- One of four uprights that hold a table of valves and controls above a vehicle's deck.
- Datum: the deck's top. The table's underside is 274 mm above it.
- The leg stands on a deck tube running across the vehicle. The narrowest of these tubes is 35 mm wide, fore and aft, and its edges are rounded to 5 mm.
- The table and all that it carries weigh about 22 kg.
- Load: three times that weight sideways, 650 N shared by the four legs.
- Rain and jolts over rough ground.
- 800 a year.

A quarter of the side load, 163 N, at the top of a 274 mm upright gives 45 N m if the table lends no stiffness. In 35 x 45 x 3 hollow section that is about 10 MPa across the weaker axis, so the footing decides the size, not the stress.

The 35 mm side runs fore and aft, so the leg is no wider than the narrowest deck tube. Its two 45 mm walls stand over that tube's rounded edges, though, 0.4 mm clear at their inner faces and more further out, so the weld along them must fill this groove. The 45 mm side runs across the vehicle, where the deck tube offers plenty of length to weld to.

It is S355 tube, sawn square at both ends. The table closes the top and the deck tube closes the foot, so welding all round keeps water out and no end caps are needed.

The model, in CadQuery:

```python
"""Console leg."""

import cadquery as cq

DECK_TOP = 400
TUBE, NARROW, TUBE_WALL, TUBE_R = 45, 35, 3, 5
TABLE_TOP = 680
TABLE_T = 6


def box_tube(w, h, wall, r, length):
    """Hollow section along x, centred."""
    bore = (
        cq.Workplane("XY")
        .box(length, w - 2 * wall, h - 2 * wall)
        .edges("|X")
        .fillet(r - wall)
    )
    return cq.Workplane("XY").box(length, w, h).edges("|X").fillet(r).cut(bore)


tube = box_tube(NARROW, TUBE, TUBE_WALL, TUBE_R, TABLE_TOP - TABLE_T - DECK_TOP)

result = tube
```
